Carries one steered, driven wheel of a robot between its suspension arms.

Datum: steering axis at axle height; z up, y along the robot, x outward.
- Steering reducer: enters from above. Its 70 mm body reaches down to z = 47; its 88 mm flange rests at z = 69, with six M4 screws on a 79 mm circle.
- Lower bearing: 37 mm outside, z = -62 to -55. It must slide. A 37 mm seal lies above it from z = -47, and a 37 mm cap below it ends at z = -74.
- Arms: 10 mm pivot pins along y at z = 58 and -63. The arms' eyes start at y = ±62 and swing 19 degrees.
- Wheel drive: 88 mm round, along x, turning 27 degrees each way. Two M8 set screws at x = -7, z = 0 stop it.
- Shock: 1.6 kN up, 56 mm outboard.
- Outdoors. 240 a year.

The drive passes right through this part, so it has to be a ring. Turned by 27 degrees, the drive reaches 56.5 mm from the axis at the faces of a 28 mm thick ring. The window is therefore 59 mm to each side.

Its pillars reach 71 mm at the middle, which leaves 12 mm of width for the stop screws' threads. Near the pivots the ring narrows to 61 mm, so the swinging arms' eyes pass it.

A 90 mm head leaves 10 mm round the reducer's bore for its M4 threads. The foot is a block 48 mm square, bored 0.01 mm over the bearing so that it slides, with a groove for a circlip below.

I mill it from a 6061-T6 block and bore both seats in one set-up while the block is solid, so they line up. The upward shock puts only 800 / 240 = 3.3 MPa of direct stress in each pillar. Acting 56 mm outboard, it also bends them: if they took all of its 1600 x 56 = 90,000 N mm, each would see 45,000 / 880 = 51 MPa at the stop screw's hole, still far below the alloy's yield of about 275 MPa. Bending from side loads is still to be tested.

The model, in build123d:

```python
"""Upright. A ring round the knuckle. The strain wave unit in its head carries the knuckle; the kingpin's bearing slides in its foot."""

import math
from build123d import *

PITCH = {3: 0.5, 4: 0.7, 5: 0.8, 6: 1, 8: 1.25}
TAP_DRILL = {3: 2.5, 4: 3.3, 5: 4.2, 6: 5, 8: 6.8}
LEAD_IN = 0.5
EASE = 0.01  # goes onto the seat of an outer ring that slides: G6
BORE_CLIPS = {47: (49.5, 1.75, 4.4), 37: (39, 1.5, 3.7)}  # DIN 472: groove, thickness, width
BEARINGS = {"7005": (25, 47, 12), "6005": (25, 47, 12), "6805": (25, 37, 7), "6800": (10, 19, 5), "688": (8, 16, 5)}
LOWER_EYE, UPPER_EYE = -63, 58  # outer wishbone pivots, from the axle
UPRIGHT_T, UPRIGHT_HALF, PILLAR_HALF, PILLAR_Z = 28, 61, 71, 22
LOWER_LAND, UPPER_LAND = 18, 12  # the ring stays narrow so far from each pivot, for the drooping wishbones
WINDOW_HALF, WINDOW_Z, WINDOW_R = 59, 47, 40
UPRIGHT_TOP, UPRIGHT_FOOT, HEAD_BOSS_D, HEAD_FILLET, FOOT_BOSS_D, UPRIGHT_FILLET = 69, -74, 90, 8.5, 48, 11
KING_BEARING_Z = -62
KING_FLOAT = 0.5
LOCK_SCREW_X = -7
WAVE_D = 70
WAVE_PCD = 79
PIVOT_D = 10
PIVOT_THREAD = 13
UPRIGHT_SEAT = 9
DOWN = (Align.CENTER, Align.CENTER, Align.MAX)
CENTRE = [(0, 0)]


def level(z):
    return Plane.XY.offset(z)


def under(z):
    """Looks down; its second axis is -y."""
    return Plane((0, 0, z), (1, 0, 0), (0, 0, -1))


def front(y):
    """Looks to -y; its axes are x and z."""
    return Plane.XZ.offset(-y)


def back(y):
    """Looks to +y; its axes are -x and z."""
    return Plane((0, y, 0), (-1, 0, 0), (0, 1, 0))


def circle_of(pcd, count, start=0):
    return [(pcd / 2 * math.cos(a), pcd / 2 * math.sin(a)) for a in (math.radians(start + 360 * k / count) for k in range(count))]


def both_sides(half):
    """A symmetric outline from its +x half."""
    return [*half, *[(-x, *rest) for x, *rest in reversed(half)]]


def on(plane, spots=CENTRE):
    return [plane.location * Pos(u, v) for u, v in spots]


def outline(corners, plane=Plane.XY):
    """A face through corners (u, v), or (u, v, radius) where they are rounded."""
    with BuildSketch(plane) as shape:
        Polygon(*[corner[:2] for corner in corners], align=None)
        for u, v, radius in (corner for corner in corners if len(corner) == 3):
            fillet(shape.vertices().sort_by_distance((u, v, 0))[0], radius)
    face = shape.sketch.face()
    return face if face.normal_at().dot(plane.z_dir) > 0 else -face


def slab(plane, u, v, radius=0):
    """A rectangle from u[0] to u[1] and from v[0] to v[1]."""
    return outline([(a, b, radius)[:3 if radius else 2] for a, b in ((u[0], v[0]), (u[1], v[0]), (u[1], v[1]), (u[0], v[1]))], plane)


def drill(plane, spots, diameter, depth):
    with Locations(*on(plane, spots)):
        Cylinder(diameter / 2, depth, align=DOWN, mode=Mode.SUBTRACT)


def sink(plane, spots, hole, mouth):
    with Locations(*on(plane, spots)):
        Cone(hole / 2, mouth / 2, (mouth - hole) / 2, align=DOWN, mode=Mode.SUBTRACT)


def seat(plane, spots, diameter, depth):
    """A bore with its lead-in."""
    drill(plane, spots, diameter, depth)
    sink(plane, spots, diameter, diameter + 2 * LEAD_IN)


def tap(plane, spots, size, depth):
    """A blind thread; its drill goes two pitches further."""
    drill(plane, spots, size, depth)
    drill(plane, spots, TAP_DRILL[size], depth + 2 * PITCH[size])


def pivot_seat(plane, spots, depth):
    """An ISO 7379 screw's shoulder lies in a reamed bore, with its thread beyond."""
    drill(plane, spots, PIVOT_D, depth)
    tap(plane.offset(-depth), spots, 8, PIVOT_THREAD + 2)


def across(size):
    return -size / 2, size / 2


WAVE_SCREWS = circle_of(WAVE_PCD, 6)


def upright_ring():
    return outline(both_sides([(UPRIGHT_HALF, UPRIGHT_FOOT, 3), (UPRIGHT_HALF, LOWER_EYE + LOWER_LAND, UPRIGHT_FILLET), (PILLAR_HALF, -PILLAR_Z, UPRIGHT_FILLET),
                               (PILLAR_HALF, PILLAR_Z, UPRIGHT_FILLET), (UPRIGHT_HALF, UPPER_EYE - UPPER_LAND, UPRIGHT_FILLET), (UPRIGHT_HALF, UPRIGHT_TOP, 3)]), Plane.YZ)


def upright_window():
    return slab(Plane.YZ, (-WINDOW_HALF, WINDOW_HALF), (-WINDOW_Z, WINDOW_Z), WINDOW_R)


def upright_head():
    """The plan of the upright's head: round, and blended into the ring."""
    with BuildSketch(level(WINDOW_Z)) as plan:
        Circle(HEAD_BOSS_D / 2)
        Rectangle(UPRIGHT_T, HEAD_BOSS_D + HEAD_FILLET)
        fillet(plan.vertices().filter_by(lambda corner: 1 < abs(corner.Y) < HEAD_BOSS_D / 2), HEAD_FILLET)
    return plan.sketch.face()


bearing = BEARINGS["6805"][1]
groove, clip, _ = BORE_CLIPS[bearing]
with BuildPart() as upright:
    extrude(upright_ring(), UPRIGHT_T / 2, both=True)
    extrude(upright_window(), UPRIGHT_T / 2, both=True, mode=Mode.SUBTRACT)
    extrude(upright_head(), UPRIGHT_TOP - WINDOW_Z, dir=(0, 0, 1))
    extrude(slab(level(UPRIGHT_FOOT), across(FOOT_BOSS_D), across(FOOT_BOSS_D)), -WINDOW_Z - UPRIGHT_FOOT)
    seat(level(UPRIGHT_TOP), CENTRE, WAVE_D, UPRIGHT_TOP)
    tap(level(UPRIGHT_TOP), WAVE_SCREWS, 4, 13)
    seat(under(UPRIGHT_FOOT), CENTRE, bearing + EASE, -UPRIGHT_FOOT)
    drill(level(KING_BEARING_Z - KING_FLOAT), CENTRE, groove, clip + 0.1)
    for side in (back(UPRIGHT_HALF), front(-UPRIGHT_HALF)):
        pivot_seat(side, [(0, LOWER_EYE), (0, UPPER_EYE)], UPRIGHT_SEAT)
        drill(side, [(0, UPPER_EYE)], 8, UPRIGHT_HALF)  # the upper threads run out into the bore
    drill(front(-PILLAR_HALF), [(LOCK_SCREW_X, 0)], 8, 2 * PILLAR_HALF)

result = upright.part
```
